A fixed post in the middle of a 400 L/s pump's inlet carries the magnets that centre the rotor. Design what holds that post, while blocking as little gas as possible.

Datum is a downward-facing shoulder in the aluminium casing, 130 mm bore, with a 135 mm seat running 8 mm down from it. At 11.5 mm down lies a shelf with a 2 mm O-ring, 131 mm bore, to be squeezed to 1.5 mm; it pushes up with about 1 kN. The spinning blades start at 12.2 mm down and sweep from 56 to 126 mm diameter. The rotor's middle is open, 37 mm across, down to a nut at 20.3 mm.

The post has a 14.48 mm close-fitting length from 19.8 to 10.5 mm down, then an M14 x 1 thread that sets its height. A lock nut, 23 mm across and 3 mm thick, must not stand above datum. The magnets push the post up with 45 N; it should move less than 0.01 mm. 2,000 a year, high vacuum.

Three arms are enough to fix a centre. At 6.5 mm wide, with rounded corners at the rim, they cover about 3 x 35 x 6.5 + 115 = 800 mm² of the 10,000 mm² that the blades sweep, about 8%. At 10 mm deep each arm, 46 mm long, bends about 0.003 mm under its 15 N share.

The same 10 mm at the rim brings the underside to 1.5 mm above the O-ring's shelf. The O-ring pushes right below the casing's shoulder, so its 1 kN does not bend the arms. The rim is 135.1 mm across and is shrunk into the 135 mm seat, which needs no screws.

A thread centres poorly. The hub therefore reaches 9.5 mm down into the open rotor as a 26 mm sleeve with a 14.5 mm bore, and the thread above it only sets height. A 25 mm pocket, 3 mm deep, sinks the lock nut flush.

It is turned from 6061-T6, with the windows milled; their 8 mm corners let a stout cutter work.

The part in build123d (millimetres):

```python
"""Spider. z points up from the underside of the arms, 10 mm below the casing's shoulder (datum)."""

from build123d import *

EDGE = 0.4
BORE = 136
SPIDER_SEAT_D = 135
STACK_BORE = 128
SPIDER_T, ARM_W, ARM_FILLET = 10, 6.5, 8
SPIDER_HUB_D, GUIDE_D, GUIDE_H, SPIDER_THREAD_Z, SPIDER_LEDGE = 34, 26, 9.5, 2, 7
PILOT_D = 14.5
LOCK_THREAD = (14, 1)
NUT_D = 23


def section(*points):
    """Half the section of a turned piece."""
    with BuildSketch(Plane.XZ) as half:
        Polygon(*[(d / 2, z) for d, z, *_ in points], align=None)
        for d, z, size in (p for p in points if len(p) == 3):
            chamfer(half.vertices().sort_by_distance((d / 2, z))[0], size)
    return half.sketch


rim, thread = SPIDER_SEAT_D + 0.1, LOCK_THREAD[0]
with BuildPart() as spider:
    revolve(section((PILOT_D, -GUIDE_H, 0.3), (GUIDE_D, -GUIDE_H, EDGE), (GUIDE_D, 0), (rim, 0), (rim, SPIDER_T, 0.6), (NUT_D + 2, SPIDER_T),
                    (NUT_D + 2, SPIDER_LEDGE), (thread, SPIDER_LEDGE), (thread, SPIDER_THREAD_Z), (PILOT_D, SPIDER_THREAD_Z)), Axis.Z)
    with BuildSketch() as windows:
        Circle(STACK_BORE / 2 - 1)
        Circle(SPIDER_HUB_D / 2, mode=Mode.SUBTRACT)
        with PolarLocations(BORE / 4, 3):
            Rectangle(BORE / 2, ARM_W, mode=Mode.SUBTRACT)
        fillet(windows.vertices(), ARM_FILLET)
    extrude(amount=SPIDER_T, mode=Mode.SUBTRACT)

result = spider.part
```
